Sixty hoists a year need a cover over their motor end, to keep fingers out and let cooling air through. From the centre of the hoist's rear face, which is 270 x 140 mm with 30 mm corner radii, M5 threads lie at (±85, ±60) mm; the motor's axis is 81 mm to one side, its 98 mm square end plate reaches 109 mm back and its 80 mm fan 128 mm. The cover carries no load beyond knocks, but sits close to a hot motor and live leads in a dry hall.

This wants a deep, light, flame-retardant cup: PC-ABS V0 with 3 mm walls. For 60 a year a mould pays back slowly, so the shape must suit a plain two-plate tool. The side walls have 0.75° of draft, and the air slots are in the end wall, where they open along the pull.

The cup is 140 mm deep, leaving 9 mm behind the fan. Draft narrows it, and the motor's end plate still clears the side wall by 0.6 mm, the tightest place.

Two groups of seven slots, 64 x 6 mm, face the fan and the space beside it, so air enters and leaves through the same wall.

Four channels run down the outside to the screws. These clamp a 3.5 mm foot at the hoist's face, so short M5 screws serve despite the depth. Where the channels meet the side walls, the radii are 1.5 mm inside and 4.5 mm outside, which keeps the wall even.

The part in FreeCAD (millimetres):

```python
"""Motor cover. The centre of the hoist's rear face lies at (-25, 0, -40), and the cup reaches back from it toward -z."""

import math
import FreeCAD as App
import Part
from FreeCAD import Vector

CLEAR = {3: 3.4, 4: 4.5, 5: 5.5, 6: 6.6, 8: 9, 16: 16.5, 20: 22}
HOIST_W = 270
HOIST_H = 140
HOIST_R = 30
HOIST_MID = -25
HOIST_END = 180
BODY_BACK = -40
COVER_WALL = 3
COVER_FOOT = 3.5
MOTOR_CUP = (BODY_BACK, -HOIST_END, 25)
DRAFT = 0.75
CHANNEL_W = 11
COVER_FILLET = COVER_WALL / 2  # inside, where the screws' channels meet wall and crown; one wall more outside
COVER_SCREWS = [(HOIST_MID + x, y) for x in (-85, 85) for y in (-60, 60)]


def rounded(width, height, radius, z, at=(0, 0)):
    x0, x1 = span(width, at[0])
    y0, y1 = span(height, at[1])
    r = radius
    k = r * (1 - math.sqrt(0.5))

    def line(a, b):
        return Part.LineSegment(Vector(*a, z), Vector(*b, z)).toShape()

    def arc(a, b, c):
        return Part.Arc(Vector(*a, z), Vector(*b, z), Vector(*c, z)).toShape()

    return Part.Wire([
        line((x0 + r, y0), (x1 - r, y0)),
        arc((x1 - r, y0), (x1 - k, y0 + k), (x1, y0 + r)),
        line((x1, y0 + r), (x1, y1 - r)),
        arc((x1, y1 - r), (x1 - k, y1 - k), (x1 - r, y1)),
        line((x1 - r, y1), (x0 + r, y1)),
        arc((x0 + r, y1), (x0 + k, y1 - k), (x0, y1 - r)),
        line((x0, y1 - r), (x0, y0 + r)),
        arc((x0, y0 + r), (x0 + k, y0 + k), (x0 + r, y0)),
    ])


def drafted(width, height, radius, z, at, depth, taper):
    """A rounded block from z down, narrowing by the taper on every side."""
    g = depth * math.tan(math.radians(taper))
    return Part.makeLoft([
        rounded(width, height, radius, z, at),
        rounded(width - 2 * g, height - 2 * g, radius - g, z - depth, at),
    ], True, True)


def span(size, middle=0):
    return (middle - size / 2, middle + size / 2)


def cover_foot(start):
    """The foot across the channels, with its sides flush with the drafted long walls."""
    x0, x1 = span(HOIST_W - 2 * HOIST_R - 10, HOIST_MID)
    y = HOIST_H / 2
    y_end = y - COVER_FOOT * math.tan(math.radians(DRAFT))
    profile = Part.makePolygon([
        Vector(x0, -y, start),
        Vector(x0, y, start),
        Vector(x0, y_end, start - COVER_FOOT),
        Vector(x0, -y_end, start - COVER_FOOT),
        Vector(x0, -y, start),
    ])
    return Part.Face(profile).extrude(Vector(x1 - x0, 0, 0))


def cover_form(start, end, crown, inset):
    """A drafted cup's outside or inside: the body's outline, a rounded crown and four channels with rounded rims for the screws."""
    depth, channel = start - end, CHANNEL_W + 2 * inset
    form = drafted(HOIST_W - 2 * inset, HOIST_H - 2 * inset, HOIST_R - inset, start, (HOIST_MID, 0), depth - inset, DRAFT)
    crown_edges = [e for e in form.Edges if abs(e.CenterOfMass.z - (end + inset)) < 0.01]
    form = form.makeFillet(crown - inset, crown_edges)
    for x, y in COVER_SCREWS:
        form = form.cut(drafted(channel, channel + 30, channel / 2 - 0.5, start, (x, y + math.copysign(15, y)), depth, -DRAFT))
    rims = []
    for x, y in COVER_SCREWS:
        spot = Part.Vertex(x + channel / 2, math.copysign(HOIST_H / 2, y), (start + end) / 2)
        rims.append(min(form.Edges, key=lambda e: e.distToShape(spot)[0]))
    form = form.makeFillet(COVER_FILLET + COVER_WALL - inset, rims)
    if not inset:
        form = form.fuse(cover_foot(start)).removeSplitter()
    return form


def cover_shell(cup):
    shell = cover_form(*cup, 0).cut(cover_form(*cup, COVER_WALL))
    for x, y in COVER_SCREWS:
        shell = shell.cut(Part.makeCylinder(CLEAR[5] / 2, 2 * COVER_FOOT, Vector(x, y, cup[0] - COVER_FOOT)))
    return shell


cover = cover_shell(MOTOR_CUP)
for k in range(-3, 4):
    for x in span(140, HOIST_MID):  # air in at the fan and out beside it
        vent = Part.Face(rounded(64, 6, 2.5, -HOIST_END, (x, 11 * k)))
        cover = cover.cut(vent.extrude(Vector(0, 0, COVER_WALL)))

result = cover
Part.show(result)
```
